- Carries a palletizing arm's swivel reducer on a steel pedestal, and houses its cable connections.
- Datum: swivel axis and pedestal top; angles run anticlockwise, seen from above, with the rear at 90°.
- Pedestal: eight M24 on an 800 mm circle, in pairs 7.5° to each side of the diagonals; two 16 mm dowels on that circle, at 45° and 225°.
- Reducer, 236 mm up: 200 mm spigot, 6 mm high; twelve M16 on a 270 mm circle, screwed from below; oil port 80 mm from the axis at 270°, midway between two screws.
- On the axis: a 100 mm cable tube with seven leads.
- In the cable box: two bars, each 30 mm high, grip the leads; two M6 through the floor hold them, 176 mm apart in a row across the box, 400 mm behind the axis. A slit rubber grommet fills the leads' window toward the drum.
- Swivel's zero: an 8 mm pin drops through the reducer's case into a hole in the base, 238 mm from the axis at 127°.
- Rear: an upright connector panel, 284 × 166 mm, 640 mm from the axis, its middle 115 mm up.
- A 48 mm stop pin circles at radius 282 mm, its tip 222 mm up. It must meet 20 mm pads 166° either way from the front.
- Loads: 12 kN·m tilting, 7.3 kN·m about the axis.
- Dust and splashes. 600 a year.

The shape joins a ring, four feet and a cable box, so I cast it in ductile iron in sand, hollow and open below, with drum walls about 15 mm thick. At 600 a year a pattern pays, and no weld lies in the load path.

Tilting gives at most 12 / 0.8 = 15 kN on a foot, or 7.5 kN a bolt. Pockets over the feet let the M24 be reached from above.

The reducer's seat is 60 mm thick, so M16 × 90 screws from below get 30 mm of thread. The feet are faced first, and the seat is cut with the base standing on them.

The stop lug follows from the pin: 282 sin 14° − 24 − 20 = 24 mm to each side of the middle. It rises to 262 mm, 40 mm above the pin's tip.

A cast wall closes the cable box toward the drum, with a 170 × 40 mm window for the leads.

CAD program (build123d, mm):

```python
"""Base."""

import functools
import math
from typing import NamedTuple
from build123d import *

def polar(r, angle, about=(0, 0)):
    return (about[0] + r * math.cos(math.radians(angle)), about[1] + r * math.sin(math.radians(angle)))


def circle(r, count, first=0, about=(0, 0)):
    return [polar(r, first + 360 * k / count, about) for k in range(count)]


def corners(w, h, about=(0, 0)):
    return [(about[0] + i * w / 2, about[1] + j * h / 2) for i, j in ((1, 1), (-1, 1), (-1, -1), (1, -1))]


def on_z(z, points=((0, 0),)):
    return [(x, y, z) for x, y in points]


def on_y(y, points):
    return [(x, y, z) for x, z in points]


class Holes(NamedTuple):
    """Like holes: where their mouths lie, and the way out of the metal."""

    name: str
    kind: str  # drill, tap, ream, recess, or seat (a bored fit with a lead-in)
    out: str
    at: list
    d: float
    depth: float
    through: bool = False
    opened: float = 0  # the diameter that is already open
    pitch: float = 0  # of a fine thread


WAYS = {"+X": (1, 0, 0), "-X": (-1, 0, 0), "+Y": (0, 1, 0), "-Y": (0, -1, 0), "+Z": (0, 0, 1), "-Z": (0, 0, -1)}
PITCH = {3: 0.5, 4: 0.7, 5: 0.8, 6: 1, 8: 1.25, 10: 1.5, 12: 1.75, 16: 2, 24: 3}
DRAFT = 1.5
LEAD_IN = 0.8
GAUGE = 8  # a pin of this size drops through two holes when an axis stands at its zero
FINE = 1.5  # pitch of the oil drain's thread
RANGE = {1: (-165, 165), 2: (-40, 85), 3: (-20, 120), 4: (-300, 300)}
OVERRUN = 1  # the buffers stand this far past each limit
FEET = (45, 135, 225, 315)
FOOT_CIRCLE = 400
FOOT_BOLTS = [polar(FOOT_CIRCLE, foot + side) for foot in FEET for side in (-7.5, 7.5)]
FOOT_DOWELS = circle(FOOT_CIRCLE, 2, FEET[0])
FOOT_TOP, FOOT_SEAT = 53, 46
BASE_RIM, BASE_DECK, BASE_TOP, BASE_HUB = 25, 196, 236, 176
BASE_RING, BASE_WALL = 204, 15
BOX_END, BOX_WIDTH, BOX_HEIGHT = 640, 300, 180
BOX_MIDDLE = BASE_RIM + BOX_HEIGHT / 2
DUCT_WALL = 12
HARNESS_BAR, HARNESS_AT, HARNESS_BOLTS = (200, 30, 15), 400, (-88, 88)
BULKHEAD_AT, BULKHEAD_WINDOW = 370, (170, 40, 12)  # the wall that closes the connection box
HARNESS_HEIGHT = BASE_RIM + DUCT_WALL + HARNESS_BAR[1]
BASE_EARTH = (8, 560)
PANEL_SCREWS = corners(262, 146) + circle(73, 2, 90)
DRAIN, DRAIN_FACE, DRAIN_SEAT = 216, -206, 17
STOP_TOP, STOP_FLANK = 262, 34
TUBE = 100
TUBE_FOOT = 196
SWIVEL_SPIGOT = 200
SPIGOT = 6  # height of the reducers' spigots
CARRIER_BOLTS = circle(135, 12, 15)
ZERO_CIRCLE, ZERO_ANGLE = 238, 217
ZERO_POST = polar(ZERO_CIRCLE, ZERO_ANGLE - 90)
STOP_AT = 282
STOP_PIN = (48, 126)
BUFFER = (70, 30, 20)
BUFFER_SCREWS = [(-22, 0), (22, 0)]


def lean(height):
    return abs(height) * math.tan(math.radians(DRAFT))


def corner_arc(before, p, after):
    """Start, middle and end of the arc that rounds the corner p."""
    at = Vector(*p[:2])
    if len(p) < 3 or not p[2]:
        return [at]
    a, b = ((Vector(*q[:2]) - at).normalized() for q in (before, after))
    half = math.radians(a.get_angle(b)) / 2
    return [at + a * (p[2] / math.tan(half)), at + (a + b).normalized() * (p[2] / math.sin(half) - p[2]), at + b * (p[2] / math.tan(half))]


def outline(points):
    """A face through corners (x, y) or (x, y, radius)."""
    if sum(a[0] * b[1] - a[1] * b[0] for a, b in zip(points, [*points[1:], points[0]])) < 0:
        points = points[::-1]
    arcs = [corner_arc(*three) for three in zip([points[-1], *points], points, [*points[1:], points[0]])]
    edges = []
    for arc, following in zip(arcs, [*arcs[1:], arcs[0]]):
        edges += [Edge.make_three_point_arc(*arc)] if len(arc) > 1 else []
        edges.append(Edge.make_line(arc[-1], following[0]))
    return Face(Wire(edges))


def revolved(profile):
    """A body about z; a third number rounds a corner."""
    with BuildPart() as part:
        revolve(Plane.XZ * outline(profile), Axis.Z)
    return part.part


def boss(at, r, z0, z1, seam=0):
    """A cast barrel along z, widest at the parting."""
    heights = [z0, 0, z1] if z0 < 0 < z1 else [z0, z1]
    return Pos(*at) * Rot(0, 0, seam) * revolved([(0, z0), *[(r - lean(z), z) for z in heights], (0, z1)])


def slab(points, z0, z1, edge=0, plane=Plane.XY):
    """A flat body with rounded rims."""
    shape = outline(points) if isinstance(points, list) else points
    with BuildPart() as part:
        with BuildSketch(plane.offset(z0)):
            add(shape)
        extrude(amount=z1 - z0)
        if edge:
            fillet(part.faces().filter_by(plane).edges(), edge)
    return part.part


def block(*levels):
    """A drafted block through levels (z, x from and to, y from and to, corner radius)."""
    sections = [Pos(0, 0, z) * outline([(x0, y0, r), (x1, y0, r), (x1, y1, r), (x0, y1, r)]).face() for z, x0, x1, y0, y1, r in levels]
    with BuildPart() as part:
        loft(sections, ruled=True)
    return part.part


def rounded(at, w, h, r, angle=0):
    with BuildSketch() as sketch:
        with Locations(at):
            if 2 * r < h:
                RectangleRounded(w, h, r, rotation=angle)
            else:
                SlotOverall(w, h, rotation=angle)
    return sketch.sketch


def blend(part, body, radius=4):
    """Adds a body, with a fillet where it meets the others."""
    add(body)
    fillet(part.edges(Select.NEW), radius)


def tap_drill(holes):
    core = holes.d - (holes.pitch or PITCH[holes.d])
    return round(core + 0.001, 1)


def sink(features):
    """Cuts holes into the piece that is being built."""
    cutters = []
    for h in features:
        r, past = h.d / 2, 0.5 * h.through
        side = [(r, 0.5), (r, -h.depth - past)]
        if h.kind in ("seat", "ream"):
            side[:1] = [(r + LEAD_IN, 0.5), (r + LEAD_IN, 0), (r, -LEAD_IN)]
        if h.kind == "tap" and not h.through:
            side += [(tap_drill(h) / 2, -h.depth), (tap_drill(h) / 2, -h.depth - 3 * (h.pitch or PITCH[h.d]))]
        cutter = revolved([(0, 0.5), *side, (0, side[-1][1])])
        cutters += [Plane(p, z_dir=WAYS.get(h.out, h.out)).location * Rot(0, 0, 37) * cutter for p in h.at]
    if cutters:
        add(cutters, mode=Mode.SUBTRACT)


def buffer_holes(seat):
    return Holes("buffer screws", "tap", tuple(seat.z_dir), [tuple(seat.from_local_coords(p)) for p in BUFFER_SCREWS], 6, 13)


def machined(blank, features, cores=()):
    with BuildPart() as part:
        add(blank)
        if cores:
            add(cores, mode=Mode.SUBTRACT)
        sink(features)
    return part.part


STOP_HALF = round(STOP_AT * math.sin(math.radians(RANGE[1][1] + OVERRUN)) - STOP_PIN[0] / 2 - BUFFER[2])
BASE_SEATS = [Plane((side * STOP_HALF, 276, STOP_TOP - STOP_FLANK / 2), x_dir=(0, 1, 0), z_dir=(side, 0, 0)) for side in (-1, 1)]
BASE_HOLES = [
    Holes("reducer pilot", "seat", "+Z", on_z(BASE_TOP), SWIVEL_SPIGOT, SPIGOT + 1, opened=88),
    Holes("cable tube seat", "seat", "+Z", on_z(BASE_TOP - SPIGOT - 1), TUBE, BASE_TOP - SPIGOT - 1 - TUBE_FOOT, opened=88),
    Holes("carrier screws", "drill", "+Z", on_z(BASE_TOP, CARRIER_BOLTS), 17.5, BASE_TOP - BASE_HUB, True),
    Holes("oil way", "drill", "+Z", [(0, -80, BASE_TOP - SPIGOT - 1)], 12, 22),
    Holes("bolt seats", "recess", "+Z", on_z(FOOT_TOP, FOOT_BOLTS), 48, FOOT_TOP - FOOT_SEAT),
    Holes("foot bolts", "drill", "-Z", on_z(0, FOOT_BOLTS), 28, FOOT_SEAT, True),
    Holes("foot dowels", "ream", "-Z", on_z(0, FOOT_DOWELS), 16.2, FOOT_TOP, True),
    Holes("harness bolts", "drill", "-Z", [(x, HARNESS_AT, BASE_RIM) for x in HARNESS_BOLTS], 6.6, DUCT_WALL, True),
    Holes("earth seat", "recess", "+Z", on_z(BASE_RIM + BOX_HEIGHT, [BASE_EARTH]), 22, 2),
    Holes("earth screw", "tap", "+Z", on_z(BASE_RIM + BOX_HEIGHT - 2, [BASE_EARTH]), 6, DUCT_WALL - 2, True),
    Holes("drain way", "drill", "-Y", [(0, DRAIN_FACE, DRAIN)], 12, 126),
    Holes("drain thread", "tap", "-Y", [(0, DRAIN_FACE, DRAIN)], 16, 18, pitch=FINE),
    Holes("panel screws", "tap", "+Y", on_y(BOX_END, [(x, BOX_MIDDLE + z) for x, z in PANEL_SCREWS]), 6, 14),
    Holes("gauge hole", "ream", "+Z", on_z(STOP_TOP, [ZERO_POST]), GAUGE, 16),
    *map(buffer_holes, BASE_SEATS),
]


def base_pockets(grow=0):
    """The bolt pockets over the feet, and the pockets between them."""
    bolt = block((FOOT_TOP - grow, 350 - grow, 520, -86 - grow, 86 + grow, 24 + grow), (BASE_TOP, 312 - grow, 520, -91 - grow, 91 + grow, 24 + grow))
    side = block((76 - grow, 300 - grow, 460, -64 - grow, 64 + grow, 22 + grow), (BASE_DECK + 12, 214 - grow, 460, -96 - grow, 96 + grow, 22 + grow))
    return [Rot(0, 0, angle) * bolt for angle in FEET] + [Rot(0, 0, angle) * side for angle in (0, 180, 270)]


@functools.cache
def base_skin(stock=0):
    drum = revolved([(0, BASE_RIM), (368, BASE_RIM), (366, 58, 40), (326, BASE_DECK - 6, 14), (BASE_RING + 1, BASE_DECK, 5), (BASE_RING, BASE_TOP + stock), (0, BASE_TOP + stock)])
    foot = block((-stock, 252, 440, -124, 124, 54), (BASE_RIM, 250, 442, -126, 126, 55), (FOOT_TOP - 4, 251, 440, -125, 125, 54), (BASE_DECK + 2, 255, 356, -112, 112, 20))
    rib = block((180, 198, 322, -21, 21, 6), (BASE_DECK + 8, 199, 316, -18, 18, 6))
    box = block((BASE_RIM, -BOX_WIDTH / 2, BOX_WIDTH / 2, 215, BOX_END + 10, 4), (BASE_RIM + BOX_HEIGHT, 5 - BOX_WIDTH / 2, BOX_WIDTH / 2 - 5, 220, BOX_END + 10, 4))
    stop_lug = block((190, -STOP_HALF - 5, STOP_HALF + 5, 232, 320, 3), (STOP_TOP + stock, -STOP_HALF - 2.5, STOP_HALF + 2.5, 236, 316, 2))
    zero_post = Pos(0, 0, 190) * boss(ZERO_POST, 16, 0, STOP_TOP - 190)
    drain_pad = block((150, -26, 26, -BASE_RING - 8, -190, 5), (BASE_TOP - 2, -22, 22, -BASE_RING - 5, -192, 5))
    with BuildPart() as part:
        add(drum)
        blend(part, [Rot(0, 0, angle) * foot for angle in FEET])
        with Locations(*[Rot(0, 0, angle) for angle in (*FEET, 22, 158, 202, 248, 292, 338)]):
            add(rib)
        add([box, stop_lug, zero_post, drain_pad])
        add(base_pockets(), mode=Mode.SUBTRACT)
        add(block((BASE_RIM - 1, -8, 8, -380, -340, 1), (BASE_RIM + 9, -3, 3, -380, -342, 1)), mode=Mode.SUBTRACT)  # weep notch
    return part.part


def base_cores(stock=0):
    hollow = revolved([(0, -50), (324, -50), (326, BASE_RIM - 12), (351, BASE_RIM - 12), (352, BASE_RIM), (350, 56), (314, BASE_DECK - 21, 10), (178, BASE_DECK - 12, 4),
                       (168 - 1.25 * stock, BASE_HUB - stock), (44, BASE_HUB - stock), (44, BASE_TOP), (42, BASE_TOP + 50), (0, BASE_TOP + 50)])
    duct = slab(rounded((0, BOX_MIDDLE), BOX_WIDTH - 32, BOX_HEIGHT - 2 * DUCT_WALL, 14), 24 - BOX_END, -290, 8, Plane.XZ)
    mouth = block((BOX_MIDDLE - 62, -120, 120, BOX_END - 60, BOX_END + 60, 4), (BOX_MIDDLE + 62, -116, 116, BOX_END - 60, BOX_END + 56, 4))
    panel_seat = block((BASE_RIM - 20, -153, 153, BOX_END + 1, BOX_END + 78, 4), (BASE_RIM, -154.5, 154.5, BOX_END, BOX_END + 80, 4), (BASE_RIM + BOX_HEIGHT + 3, -149.5, 149.5, BOX_END, BOX_END + 74, 4))
    bulkhead = block((BASE_RIM, -150, 150, BULKHEAD_AT - 7, BULKHEAD_AT + 7, 0), (BASE_TOP, -150, 150, BULKHEAD_AT - 7, BULKHEAD_AT + 7, 0))
    window = slab(rounded((0, HARNESS_HEIGHT), *BULKHEAD_WINDOW), -BULKHEAD_AT - 10, -BULKHEAD_AT + 10, plane=Plane.XZ)
    with BuildPart() as part:
        add(hollow)
        add(base_pockets(BASE_WALL), mode=Mode.SUBTRACT)
        add([duct - bulkhead, window, mouth, Pos(0, stock) * panel_seat])
    return [part.part]


drain_seat = slab(corners(70, 16, (0, DRAIN_FACE - 8)), DRAIN - DRAIN_SEAT, BASE_TOP)
buffer_seats = [slab(corners(20, 100, (side * (STOP_HALF + 10), STOP_AT)), STOP_TOP - STOP_FLANK, STOP_TOP) for side in (-1, 1)]

result = machined(base_skin(), BASE_HOLES, [*base_cores(), drain_seat, *buffer_seats])
```
